A double-slotted flap is made of two slim panels, one behind the other. At each hinge that has no actuator, a carrier joins the panels and swings them. Positions are from the hinge pin, with the flap 15° down from its upper stop.

- Panel tubes, 30 mm in diameter, pass through and are bonded: one 5 mm ahead and 242 above, one 293 behind and 128 above.
- Both panels have a 310 mm chord and droop 14°. Their ends butt against the carrier and must be closed by it.
- At the hinge, a bronze sleeve 16 mm in outside diameter is pressed in. It turns between cheeks 60 mm apart.
- Travel: 60° in all.
- Air load at the busiest hinge: 2.8 kN.
- Spray, grit and vibration from propellers ahead.
- 24 a year.

Hinge and tubes make a triangle, so the carrier is a flat truss: three bars 34 mm wide between the three centres. The bars then mostly push and pull, and the air passes between them.

Where each tube goes through, the plate widens to the panel's full section. This closes the panel's end and leaves about 12 mm of metal under the tube hole, where the bar alone would leave 2.

It is laser-cut from 8 mm 7075-T6. At the hinge, 9 mm remain on each side of the hole, so 2,800/(2 × 9 × 8) = 19 MPa. Strength would allow thinner plate; the thickness gives the sleeve a seat and the tubes a glue line.

The hinge hole is reamed to 16 mm for the press fit. The tube holes are 30.2 mm, which leaves room for glue. A flat plate serves on either wing.

CAD program (CadQuery, mm):

```python
"""Lower flap carrier.

x runs forward and z up from the wing's leading edge, level with its flat underside; the hinge pin is at x = -1100, z = -235.
"""

import math
import cadquery as cq

FLAP_SKIN = 0.8
FLAP_SECTION = ((1, 0), (0.05, 0), (-0.005, 0.06), (0.025, 0.135), (0.13, 0.18), (0.32, 0.185), (0.6, 0.122))
FLAP_CHORD = 310
ELEMENTS = ((-1010, 0, 14), (-1308, -114, 14))  # x, z, droop
HINGE = (-1100, -235)
TUBE = 30
TUBE_AT = (0.26, 0.088)
CARRIER = 8
CARRIER_BAR = 34
HUB_D = 16


def heading(du, dv):
    return math.degrees(math.atan2(dv, du))


def element_plane(x, z, droop):
    """The plane of x and z, set at an element's nose and turned by its droop."""
    angle = math.radians(droop)
    return cq.Plane(origin=(x, 0, z), xDir=(math.cos(angle), 0, math.sin(angle)), normal=(0, -1, 0))


def element_outline(plane, chord):
    """From the trailing edge round the nose and back.

    Each corner gets the largest whole radius that leaves a short flat between the bends.
    """
    points = [(-behind * chord, height * chord) for behind, height in FLAP_SECTION]
    points.append((-chord, 2 * FLAP_SKIN + 0.1))
    spots = [cq.Vector(*point) for point in points]
    line = cq.Workplane(plane).moveTo(*points[0])
    for a, b, c in zip(spots, spots[1:], spots[2:]):
        into, out = (b - a).normalized(), (c - b).normalized()
        slope = math.tan(into.getAngle(out) / 2)
        radius = math.floor((min((b - a).Length, (c - b).Length) - 2) / 2 / slope)
        start, end = b - into * (radius * slope), b + out * (radius * slope)
        line = line.lineTo(start.x, start.y).tangentArcPoint((end.x, end.y), relative=False)
    return line.lineTo(*points[-1]).close()


places = [element_plane(*element) for element in ELEMENTS]
centres = [place.toWorldCoords((-TUBE_AT[0] * FLAP_CHORD, TUBE_AT[1] * FLAP_CHORD)) for place in places]
tubes = [(centre.x, centre.z) for centre in centres]
bars = [(HINGE, tubes[0]), (HINGE, tubes[1]), (tubes[0], tubes[1])]

carrier = cq.Workplane("XZ")
for a, b in bars:
    bar = (
        cq.Workplane("XZ")
        .moveTo((a[0] + b[0]) / 2, (a[1] + b[1]) / 2)
        .slot2D(math.dist(a, b) + CARRIER_BAR, CARRIER_BAR, heading(b[0] - a[0], b[1] - a[1]))
        .extrude(CARRIER / 2, both=True)
    )
    carrier = carrier.union(bar)

for place in places:
    carrier = carrier.union(element_outline(place, FLAP_CHORD).extrude(CARRIER / 2, both=True))

tube_holes = cq.Workplane("XZ").pushPoints(tubes).circle((TUBE + 0.2) / 2).extrude(CARRIER, both=True)
hub_hole = cq.Workplane("XZ").moveTo(*HINGE).circle(HUB_D / 2).extrude(CARRIER, both=True)

result = carrier.cut(tube_holes).cut(hub_hole)
```
